Design a holder for two 14500 cells (14 x 49 mm, some up to 14.5 x 50) on a robot's circuit board. It is soldered in the reflow oven together with the board.

Datum: holder centre on the board, cells along x. The board has 2.0 mm holes at (-23.3, -6) and (20, 6), and a temperature sensor at (21, 0) that must feel the cells. Motors limit you to y = 15.8 and the board's edge to x = ±31. A deck is 21 mm up; it is unscrewed to change cells.

Four sprung contacts, pushed in from above, have plates 10 wide, 0.3 thick and 15.5 tall, inner faces at x = ±27.1, centred at y = ±7.4. Their 5.2 mm feet run outward on the board, and a 0.25 mm barb on each plate edge, 3 to 4.2 mm up, bites into the holder. Each spring presses with 7.5 N, 11 mm up, follows a cell back 1.1 mm and bears 0.6 mm more. Plus ends, with a 7 mm cap 0.6 high, go left.

Pupils change cells and drop the robot. The board's circuit cuts off a cell put in backwards. 5,000 a year, two-part mould.

The oven decides the material: PPS with 40 per cent glass keeps its shape at soldering heat.

The troughs have 7.3 mm radius for cells up to 14.5 mm. With cell axes 8.5 mm up, the springs land 2.5 mm above centre, still on the 3.5 mm radius cap. Outer walls stop at 8 mm and the divider at 5.5 mm, so fingers can get hold of a cell.

In a fall the cell would crush a spring. End stops catch it after 0.6 mm, which the springs bear, and the opposite spring still touches because it follows 1.1 mm. A gate between the stops, 7 mm wide at its foot and 7.15 mm at the cap's middle, lets the spring and cap through.

In a fall upside down only friction, about 2 x 7.5 N x 0.2 = 3 N, holds a 20 g cell down in the holder, so by itself it can jump 5.5 mm to the deck. There it is clear of stops 6.5 mm high and can push a spring back 1.2 mm or more, twice what it bears. The stops are therefore 12 mm high: with the cell at the deck, its flat end starts 9 mm up beside the gate, and they still catch it. To keep the cells in their troughs, I ask the deck's designer for a rubber pad, 30 x 24 mm and 5 mm thick, under the deck across the middle of both cells. A 14 mm cell then rises only 0.5 mm, plus what deck and rubber give in the blow, and a 14.5 mm cell just touches the pad. A 50 mm cell has only 0.2 mm to spare between the stops, so it is lifted out level.

The contact slots widen toward the top as a lead-in, and crush ribs press each plate against the outer wall. The two 1.8 mm pegs are unevenly placed, so the holder fits only one way. Plus and minus are sunk in each trough. A 4 mm window opens the divider above the temperature sensor. Hollows underneath even out the walls.

CAD program (build123d, mm):

```python
"""Cell holder. Origin in the middle of the underside; the cells lie along x."""

import math
from build123d import *

UP = (Align.CENTER, Align.CENTER, Align.MIN)
DRAFT = 1
CELL_D, CELL_L, CELL_CAP, CELL_PITCH, CELL_Z, CELL_PLAY = 14, 49, 0.6, 14.8, 8.5, 0.3  # takes cells to 14.5 x 50
CELL_FLOAT, CELL_STOP_H = 0.6, 12  # a knocked cell slides so far to a stop: less than its leaves follow, and no more than they bear; the stops also catch a cell thrown up to the deck
HOLDER_L = 58.6
HOLDER_W = 31.2
HOLDER_H = 15.5
HOLDER_SIDE_H = 8
HOLDER_BAY_L, HOLDER_GATE_W, HOLDER_DIVIDER_H, HOLDER_NOTCH = 51, 7, 5.5, 5.2
HOLDER_PEGS, PEG_D, PEG_L = ((-23.3, -6), (20, 6)), 1.8, 1.4  # uneven, so that the holder fits one way only
SIGN_X, SIGN_L, SIGN_W, SIGN_DEEP = 17, 5, 1, 0.4  # plus and minus in each trough
THERMISTOR_X, THERMISTOR_WINDOW = 21, 4  # it lies on the board, between the cells
CONTACT_X = 27.1
CONTACT_T = 0.3
CONTACT_W = 10
CONTACT_R = 1.2
CONTACT_SEAT = CONTACT_R + CONTACT_T
LEAF_W = 5.2


def row(count, pitch):
    return [(k - (count - 1) / 2) * pitch for k in range(count)]


def blocks(*rows, mode=Mode.ADD):
    """Boxes for the part in hand: x, y, z of the underside, then length, width and height."""
    for x, y, z, *size in rows:
        with Locations((x, y, z)):
            Box(*size, align=UP, mode=mode)


def holder_coring():
    """Hollows under the troughs, and the notch in each side."""
    side, reach = HOLDER_W / 2, (HOLDER_BAY_L - HOLDER_NOTCH) / 2 - 1.7
    with BuildPart() as coring:
        flanks = [(x, s * (side - 3), s * (side - 1.75), reach, 3.6, 1) for x in row(2, reach + HOLDER_NOTCH + 2.4) for s in (-1, 1)]
        for x, y, top_y, length, wide, top_wide in ((0, 0, 0, HOLDER_BAY_L - 1, 7, 2), *flanks):
            with BuildSketch():
                with Locations((x, y)):
                    Rectangle(length, wide)
            with BuildSketch(Plane.XY.offset(2.6)):
                with Locations((x, top_y)):
                    Rectangle(length - 0.2, top_wide)
            loft()
        with BuildSketch():  # in the end towers
            with GridLocations(2 * CONTACT_X, 0, 2, 1):
                Rectangle(1.8, 3.2)
            with GridLocations(2 * CONTACT_X, HOLDER_W - 3.6, 2, 2):
                Rectangle(1.8, 1.3)
        extrude(amount=5, taper=DRAFT)
        with BuildSketch():
            with GridLocations(0, HOLDER_W, 1, 2):
                Rectangle(HOLDER_NOTCH + 0.3, 2)
        extrude(amount=HOLDER_NOTCH - 0.2, taper=3 * DRAFT)
    return coring.part


trough_r, side = CELL_D / 2 + CELL_PLAY, HOLDER_W / 2
bays, coring = row(2, CELL_PITCH), holder_coring()
gates = [(x, y) for x in row(2, 2 * CONTACT_X) for y in bays]
with BuildPart() as holder:
    with BuildSketch():
        Rectangle(HOLDER_L, HOLDER_W)
    extrude(amount=HOLDER_H, taper=0.6)
    with BuildSketch(Plane.XZ):  # the end towers lean in at the top
        for s in (-1, 1):
            Polygon((s * HOLDER_L / 2, HOLDER_SIDE_H), (s * (HOLDER_L / 2 - 0.6), HOLDER_H), (s * HOLDER_L / 2, HOLDER_H), align=None)
    extrude(amount=side, both=True, mode=Mode.SUBTRACT)
    with BuildSketch(Plane.YZ) as cradle:
        with Locations(*[(y, CELL_Z + CELL_PLAY) for y in bays]):
            Circle(trough_r)
        with Locations((0, HOLDER_DIVIDER_H)):
            Rectangle(CELL_PITCH, HOLDER_H, align=(Align.CENTER, Align.MIN))
        with Locations((0, HOLDER_SIDE_H)):
            Rectangle(HOLDER_W, HOLDER_H, align=(Align.CENTER, Align.MIN))
    room = extrude(amount=HOLDER_L / 2, both=True, mode=Mode.PRIVATE)
    with BuildSketch():
        Rectangle(HOLDER_BAY_L, 2 * HOLDER_W)
    add(room & extrude(amount=HOLDER_H, taper=-DRAFT, mode=Mode.PRIVATE), mode=Mode.SUBTRACT)
    with BuildSketch(Plane.XZ):  # end stops for the cell's shoulder and bottom, each with a lead-in
        for s, stop in ((-1, CELL_L / 2 - CELL_CAP + CELL_FLOAT), (1, CELL_L / 2 + CELL_FLOAT)):
            wall = HOLDER_BAY_L / 2 + 0.3  # into the end wall, which leans away by its draft
            Polygon(*[(s * x, z) for x, z in ((stop - 0.04, 1), (wall, 1), (wall, CELL_STOP_H + wall - stop), (stop + 0.04, CELL_STOP_H))][::s], align=None)
    extrude(amount=side - 0.5, both=True)
    with BuildSketch(Plane.XY.offset(CELL_Z - CELL_D / 2 - SIGN_DEEP)):  # plus to the left, minus to the right
        with GridLocations(2 * SIGN_X, CELL_PITCH, 2, 2):
            Rectangle(SIGN_L, SIGN_W)
        with Locations(*[(-SIGN_X, y) for y in bays]):
            Rectangle(SIGN_W, SIGN_L)
    extrude(amount=2, mode=Mode.SUBTRACT)
    with BuildSketch():  # window over the thermistor
        with Locations((THERMISTOR_X, 0)):
            Rectangle(THERMISTOR_WINDOW, THERMISTOR_WINDOW)
    extrude(amount=HOLDER_SIDE_H, taper=-DRAFT, mode=Mode.SUBTRACT)
    with BuildSketch(Plane.YZ):  # vee between the bays, and the towers' sloping shoulders
        Polygon((0.4, HOLDER_DIVIDER_H + 1), (1.6, HOLDER_H), (-1.6, HOLDER_H), (-0.4, HOLDER_DIVIDER_H + 1), align=None)
        for s in (-1, 1):
            Polygon((s * side, HOLDER_SIDE_H + 1), (s * (side - 1.8), HOLDER_H), (s * side, HOLDER_H), align=None)
    extrude(amount=HOLDER_L / 2, both=True, mode=Mode.SUBTRACT)
    with BuildSketch(Plane.XY.offset(CONTACT_SEAT)):  # gates in the end walls for the leaves
        with Locations(*gates):
            Rectangle(6, HOLDER_GATE_W)
    extrude(amount=HOLDER_H, taper=-0.6, mode=Mode.SUBTRACT)
    for x, y in gates:
        s = math.copysign(1, x)
        blocks((x + s * 1.3, y, 0, 3.2, LEAF_W + 0.6, CONTACT_SEAT), mode=Mode.SUBTRACT)  # way out for the foot
        with BuildSketch(Plane.XY.offset(CONTACT_SEAT)):  # slot for the contact's wings; their barbs bite into its ends
            with Locations((x, y)):
                Rectangle(2 * CONTACT_T, CONTACT_W + 0.05)
        with BuildSketch(Plane.XY.offset(HOLDER_H)):
            with Locations((x, y)):
                Rectangle(2 * CONTACT_T + 0.3, CONTACT_W + 0.35)
        loft(mode=Mode.SUBTRACT)
        with BuildSketch(Plane.XY.offset(CONTACT_SEAT)):  # a crush rib presses each wing against the outer wall
            with Locations((x - s * 0.4, y)), GridLocations(0, (CONTACT_W + HOLDER_GATE_W) / 2, 1, 2):
                Rectangle(0.9, 0.8)
        extrude(amount=4, taper=3 * DRAFT)
    add(coring, mode=Mode.SUBTRACT)
    with BuildSketch():
        with Locations(*HOLDER_PEGS):
            Circle(PEG_D / 2)
    extrude(amount=-PEG_L, taper=4 * DRAFT)

result = holder.part
```
